Two 5 mm steel ropes leave the tip of a lifting arm downward, each through a hole in the arm and then one in a bracket. Operators drag the load sideways, so the ropes slant and would saw on the sheet edges. Each needs a guide: 120 a year.

Datum is the rope's plumb line. The arm's underside has an 18 mm hole on it. The bracket's floor, 2 mm thick, lies 8 mm below with another 18 mm hole. The bracket slides on from the tip and comes off for service.

When a rope is changed, its end fitting with an M10 thread has to pass through. A plumb rope should run free. The place is dusty and gets no oil.

A steel rope rubbing dry calls for a soft, slippery guide that wears in its place. Acetal does that, and at this number it is turned from rod.

The gap between arm and bracket can hold the bush without any fastener. A flange 24 mm across and 7 mm high lies in the 8 mm gap; it is wider than both holes and can't escape. A 17.7 mm nose goes down through the bracket's hole and stands 2 mm below the sheet, so a slanting rope meets plastic and not the edge.

The bore is 11 mm, which lets the M10 end through and leaves a plumb rope 3 mm of air all round. It is also much narrower than the 18 mm holes, so the rope touches the bush first. Chamfers of 1.5 mm at both ends of the bore ease the bend.

The part in build123d (millimetres):

```python
"""Rope bush."""

import math
from functools import cache
from typing import NamedTuple
from build123d import *

UP = (0, 0, 1)
BASED = (Align.CENTER, Align.CENTER, Align.MIN)


class Thread(NamedTuple):
    d: float
    pitch: float
    core: float


M10 = Thread(10, 1.5, 8.5)
ROPE_HOLE = 18
TIP_T = 2
TIP_GAP = 8


class Turned(NamedTuple):
    """A turned piece from z = start upward. outside, inside: steps of (diameter, z where it ends, chamfer); grooves: (root diameter, from, to); fillets: z of an outer shoulder -> radius."""
    start: float
    outside: list
    inside: list = []
    grooves: list = []
    inner_grooves: list = []
    fillets: dict = {}


def stepped(start, steps, side):
    """The corners (r, z) of a stepped face, outside (1) or inside (-1), with its proud edges chamfered."""
    points = []
    for k, (d, end, chamfer) in enumerate(steps):
        proud = [side * (d - steps[j][0]) / 2 if 0 <= j < len(steps) else math.inf for j in (k - 1, k + 1)]
        low, high = (chamfer if p > chamfer else 0 for p in proud)
        points += [(d / 2 - side * low, start), (d / 2, start + low), (d / 2, end - high), (d / 2 - side * high, end)]
        start = end
    return list(dict.fromkeys(points))


def spin(points, mode=Mode.ADD):
    """Revolves the corners (r, z) about z."""
    with BuildSketch(Plane.XZ) as section:
        with BuildLine():
            Polyline(*points, close=True)
        make_face()
    revolve(section.sketch, Axis.Z, mode=mode)


def turn(shape):
    top = shape.outside[-1][1]
    inside = stepped(shape.start, shape.inside, -1) if shape.inside else [(0, shape.start), (0, top)]
    spin(stepped(shape.start, shape.outside, 1) + inside[::-1])
    reach = max(d for d, _, _ in shape.outside) / 2
    for root, low, high in shape.grooves:
        spin([(root / 2, low), (reach, low), (reach, high), (root / 2, high)], Mode.SUBTRACT)
    for root, low, high in shape.inner_grooves:
        rod(root, (0, 0, low), UP, high - low, Mode.SUBTRACT)


def rod(d, at, along, length, mode=Mode.ADD):
    with Locations(Plane(at, z_dir=along)):
        Cylinder(d / 2, length, align=BASED, mode=mode)


def drill(holes):
    for hole in holes:
        rod(hole.d, hole.at, hole.along, hole.depth, Mode.SUBTRACT)
        if hole.thread:
            rod(hole.thread.d, hole.at, hole.along, hole.thread_depth, Mode.SUBTRACT)
        if hole.sink:
            with Locations(Plane(hole.at, z_dir=hole.along)):
                Cone(hole.sink / 2, 0, hole.sink / 2, align=BASED, mode=Mode.SUBTRACT)
        if hole.blind:
            with Locations(Plane(Vector(hole.at) + Vector(hole.along) * hole.depth, z_dir=hole.along)):
                Cone(hole.d / 2, 0, hole.d / 2 / math.tan(math.radians(59)), align=BASED, mode=Mode.SUBTRACT)


def turned_piece(shape, holes=()):
    with BuildPart() as piece:
        turn(shape)
        drill(holes)
    return piece.part


ROPE_BUSH = Turned(-2 * TIP_T, [(ROPE_HOLE - 0.3, 0, 0.5), (ROPE_HOLE + 6, TIP_GAP - 1, 0.5)], [(M10.d + 1, TIP_GAP - 1, 1.5)])  # the rope's terminal passes it


@cache
def make_rope_bush():
    """Lies shut in between the arm and the tip bracket, and keeps a slanting rope off their edges."""
    return turned_piece(ROPE_BUSH)


result = make_rope_bush()
```
